- The loose bowl of a 5 kg kitchen scale: lifted off, poured from and washed in a dishwasher.
- Datum: the flat seat it stands on, at the bowl's axis.
- Cradle: the seat has four upturned arms, 20 mm wide and 90° apart. They will be formed to the bowl's flank, and their ends stand 36 mm up at about 99 mm radius.
- Two screw heads stand on the seat, 2.4 mm high and 5.6 mm across, 24 mm either side of the axis. The bowl must not rest on them.
- Width: 180 to 250 mm. Height: up to 75 mm.
- Direct food contact, salt and acids included.
- Must not cut the hand that lifts it.
- 50,000 a year.

Food acids, salt and dishwashers point to stainless 304, and 0.5 mm keeps the bowl light in the hand. It is a round blank, drawn once with its lip, trimmed and polished. That asks for generous radii and no undercut.

The bowl is 203 mm across and 44 mm high. The flank rises from a flat ring through a shallow 90 mm arc and a tighter 38 mm arc, so it pours cleanly and has no corner to scrub. Inside 27 mm radius the floor is raised 2.8 to 3 mm, which clears the 2.4 mm screw heads and leaves the bowl standing on the ring outside them.

The rim turns outward and down, which stiffens the thin wall. Its trimmed edge faces outward, so polishing has to round the corners before a hand meets them. It stays open underneath, so the press tools can withdraw and water can drain. The lip hangs well above the cradle's arm ends.

The part in FreeCAD (millimetres):

```python
"""Bowl."""

import math
import FreeCAD as App
import Part
from FreeCAD import Vector

BOWL_T, BOWL_D, BOWL_H, BOWL_LIP = 0.5, 203, 44, 1.4
BOWL_FLOOR, BOWL_BELLY, BOWL_CONE, BOWL_SHOULDER = 33, (90, 28), 2, (38, 41)  # outside; arcs as radius and sweep
BOWL_KICK, BOWL_KICK_R = 3, 28  # the floor is raised over the screw heads


def bowl_line():
    """Centre line of the bowl's section, from its axis to past the trimmed edge of its lip.

    Gives x, y and heading at the start, and at the middle and end of each line and arc.
    """
    mid, lip = BOWL_T / 2, BOWL_LIP + BOWL_T / 2
    belly, shoulder = BOWL_BELLY[0] - mid, BOWL_SHOULDER[0] - mid
    low = math.radians(BOWL_BELLY[1])
    steep = math.radians(BOWL_BELLY[1] + BOWL_SHOULDER[1])

    run = BOWL_FLOOR - 1.5 - (BOWL_KICK_R - 1)
    kick = math.atan2(BOWL_KICK, run)
    setback = 3 * math.tan(kick / 2)

    wall_y = (
        mid
        + belly * (1 - math.cos(low))
        + BOWL_CONE * math.sin(low)
        + shoulder * (math.cos(low) - math.cos(steep))
    )
    wall = (BOWL_H - mid - lip * (1 - math.cos(steep)) - wall_y) / math.sin(steep)

    steps = [  # length and 0 for a line, radius and sweep for an arc
        (BOWL_KICK_R - 1 - setback, 0),
        (3, -kick),
        (math.hypot(run, BOWL_KICK) - 2 * setback, 0),
        (3, kick),
        (1.5 - setback, 0),
        (belly, low),
        (BOWL_CONE, 0),
        (shoulder, steep - low),
        (wall, 0),
        (lip, -steep - math.radians(45)),
        (1.5, 0),
    ]
    x, y, heading = 0, BOWL_KICK + mid, 0
    nodes = [(x, y, heading)]
    for size, sweep in steps:
        for _ in range(2):
            if sweep:
                radius = math.copysign(size, sweep)
                turned = heading + sweep / 2
                x += radius * (math.sin(turned) - math.sin(heading))
                y += radius * (math.cos(heading) - math.cos(turned))
                heading = turned
            else:
                x += size / 2 * math.cos(heading)
                y += size / 2 * math.sin(heading)
            # the first pass stops at the middle of the step, the second at its end
            nodes.append((x, y, heading))
    return nodes


def beside(node, offset):
    """The point at an offset to the left of the centre line."""
    x, y, heading = node
    return Vector(x - offset * math.sin(heading), 0, y + offset * math.cos(heading))


def draw(nodes, offset):
    """Draw one face of the section, from the first node to the last."""
    edges = []
    for start, middle, end in zip(nodes[::2], nodes[1::2], nodes[2::2]):
        a, b, c = (beside(node, offset) for node in (start, middle, end))
        if start[2] == middle[2] == end[2]:
            edges.append(Part.makeLine(a, c))
        else:
            edges.append(Part.Arc(a, b, c).toShape())
    return edges


line = bowl_line()
section = draw(line, -BOWL_T / 2)
section.append(Part.makeLine(beside(line[-1], -BOWL_T / 2), beside(line[-1], BOWL_T / 2)))
section += draw(line[::-1], BOWL_T / 2)
section.append(Part.makeLine(beside(line[0], BOWL_T / 2), beside(line[0], -BOWL_T / 2)))

bowl = Part.Face(Part.Wire(section)).revolve(Vector(0, 0, 0), Vector(0, 0, 1), 360)
bowl = bowl.common(Part.makeCylinder(BOWL_D / 2, 3 * BOWL_H, Vector(0, 0, -1.5 * BOWL_H)))

result = bowl
Part.show(result)
```
